- Layer of a six-pole rotor core, for the two middle ones of its four magnet rows. Each row is 37.5 mm long.
- Shaft 32.04 mm, with a key 10 wide whose top is 19 from the axis.
- Carries six magnet tiles a row: inner radius 34, 3.5 thick, 55.5° wide, glued on. They need placing without a jig.
- The gaps between tiles stand 2.5° off the key in one middle row and 2.5° the other way in the next.
- Field steady as seen from the rotor, about 0.7 T under the tiles.
- 56 Nm, reversing; low inertia wanted.
- Volume: 5,000 motors a year.

Because the field is steady in the rotor, thin electrical steel gains little. DC01 at 1.5 mm makes a row from 25 sheets, so the two middle rows take 50, stamped in a progressive die.

The outside is 68 mm. Six noses, 2.4 wide and 1.5 high, fill the gaps between tiles: 4.5° at radius 34 is 2.67 mm, so each side has about 0.13 of play. They place the tiles and stay below their tops.

The noses stand 2.5° off the keyway. Turned over, the same sheet gives 2.5° the other way, so one die serves both rows.

The 32 bore is a press fit, which carries reversal without play. Six 11 mm holes on a 50 circle lie within 2.5° of the poles' middles, clear of the path where flux crosses from pole to pole, and take weight out.

The model, in FreeCAD:

```python
"""Rotor sheet."""

import FreeCAD as App
import Part
from FreeCAD import Vector

STACK_Z, STACK_L = 67, 150
SLOTS = 18
END_D = 24
BRAKE_BORE = 28
CORE_BORE = 32
KEYS = {"end": (8, 7, 40, 4, END_D, -25), "brake": (8, 7, 20, 4, BRAKE_BORE, 44), "core": (10, 8, 140, 5, CORE_BORE, STACK_Z + STACK_L / 2)}
KEY_ROOM = 3.3
KEY_PLAY = 0.04
CORE_D, ROTOR_SHEET, LIGHTENING_D, LIGHTENING_CIRCLE = 68, 1.5, 11, 50
POLES = 6
ROWS = 4
ROW_SKEW = 360 / SLOTS / ROWS  # the four rows cancel the cogging of one slot pitch, and leave 121 electrical degrees of flat voltage
SPACER_W, SPACER_H = 2.4, 1.5  # noses on the sheets space the magnets

ORIGIN = Vector(0, 0, 0)
AXIS = Vector(0, 0, 1)


def keyed_bore(name, play=0):
    width, shaft = KEYS[name][0], KEYS[name][4]
    key_w = width + KEY_PLAY
    bore = Part.makeCylinder((shaft + play) / 2, ROTOR_SHEET)
    keyway = Part.makeBox(shaft / 2 + KEY_ROOM, key_w, ROTOR_SHEET, Vector(0, -key_w / 2, 0))
    return bore.fuse(keyway).removeSplitter()


ROW_ANGLES = [ROW_SKEW * (row - (ROWS - 1) / 2) for row in range(ROWS)]


def rotor_blank(row):
    nose = Part.makeBox(2 * SPACER_H, SPACER_W, ROTOR_SHEET, Vector(CORE_D / 2 - SPACER_H, -SPACER_W / 2, 0))
    upright = [e for e in nose.Edges if e.BoundBox.ZLength > ROTOR_SHEET / 2]
    nose = nose.makeFillet(ROTOR_SHEET / 2, upright)
    noses = [nose.rotated(ORIGIN, AXIS, i * 360 / POLES) for i in range(POLES)]
    blank = Part.makeCylinder(CORE_D / 2, ROTOR_SHEET).multiFuse(noses).removeSplitter()
    return blank.rotated(ORIGIN, AXIS, ROW_ANGLES[row])


row = 1

# thicker than the stator's, since its flux is steady
sheet = rotor_blank(row).cut(keyed_bore("core"))
hole = Part.makeCylinder(LIGHTENING_D / 2, ROTOR_SHEET, Vector(LIGHTENING_CIRCLE / 2, 0, 0))
for i in range(POLES):
    sheet = sheet.cut(hole.rotated(ORIGIN, AXIS, (180 + i * 360) / POLES))

result = sheet.removeSplitter()
Part.show(result)
```
